This plate faces the upper nose of a pipe inspection crawler, between the hull and the camera's flange. Heights are from the knee, the line where the outer faces of upper and lower nose meet.

- The hull behind is 71 mm wide, 72 with its side sheets, and its rim is 39 mm up. The lid seats on that rim and overhangs the hull's front by 3 mm.
- Below the knee the nose leans back 17 degrees and carries a 3 mm plate of its own.
- Camera axis: on the centreline, 14.5 up. An M20 barrel passes through. O-rings of 22 mm bore press on both faces of this plate.
- The flange's two M3 screws, 45 mm apart on that axis, pass into the hull.
- The hull's front and side walls can take blind M3 threads.
- Wet, gritty, to 5 m of water. Twenty a year.

Both faces of this plate are sealing faces, so it should be flat sheet with clean edges. I laser-cut it from 3 mm 6061-T6, which ends flush with the lid, then deburr it.

The barrel's hole is 20.4 mm. That clears the M20 thread and still leaves 0.8 mm of metal inside each O-ring. The flange's screws pass through 3.4 mm holes and clamp the plate right beside the seals. Four more M3 screws, at 31.5 mm either side and 7 and 30 mm up, hold it when the camera is off. They run into the hull's front corners, in line with the side walls.

At the knee, two square-edged plates would touch at their backs, 3 × tan 8.5° = 0.45 mm from the corner. The plate therefore starts 0.5 mm above it. At the top it stops at 38.8 mm, 0.2 mm under the rim, so that the lid seats on the hull and not on this edge.

The model, in CadQuery:

```python
"""Nose plate."""

import cadquery as cq

WIDTH = 72
KNEE_Z = 100
RIM_Z = 139
PLATE_T = 3
SCREW_X = 31.5
NOSE_SCREW_UP = (7, 30)  # from the knee
SEAM = 0.5  # each plate stops this far from the knee
CLEAR = {3: 3.4, 4: 4.3, 5: 5.5, 6: 6.4, 8: 8.5}  # clearance holes
CAMERA_UP = 14.5
EAR_X = 22.5
CAMERA_THREAD = 20
NOSE_SCREWS = [(s * SCREW_X, up) for s in (1, -1) for up in NOSE_SCREW_UP]
EAR_SCREWS = [(s * EAR_X, CAMERA_UP) for s in (1, -1)]
width = WIDTH
low = SEAM
high = RIM_Z - KNEE_Z - 0.2
thickness = PLATE_T
holes = [(CLEAR[3], NOSE_SCREWS + EAR_SCREWS), (CAMERA_THREAD + 0.4, [(0, CAMERA_UP)])]
corner = 0.5

plate = (
    cq.Workplane("XY")
    .center(0, (low + high) / 2)
    .rect(width, high - low)
    .extrude(thickness)
    .edges("|Z")
    .fillet(corner)
)
for diameter, places in holes:
    cutter = cq.Workplane("XY").pushPoints(places).circle(diameter / 2).extrude(thickness)
    plate = plate.cut(cutter)

result = plate
```
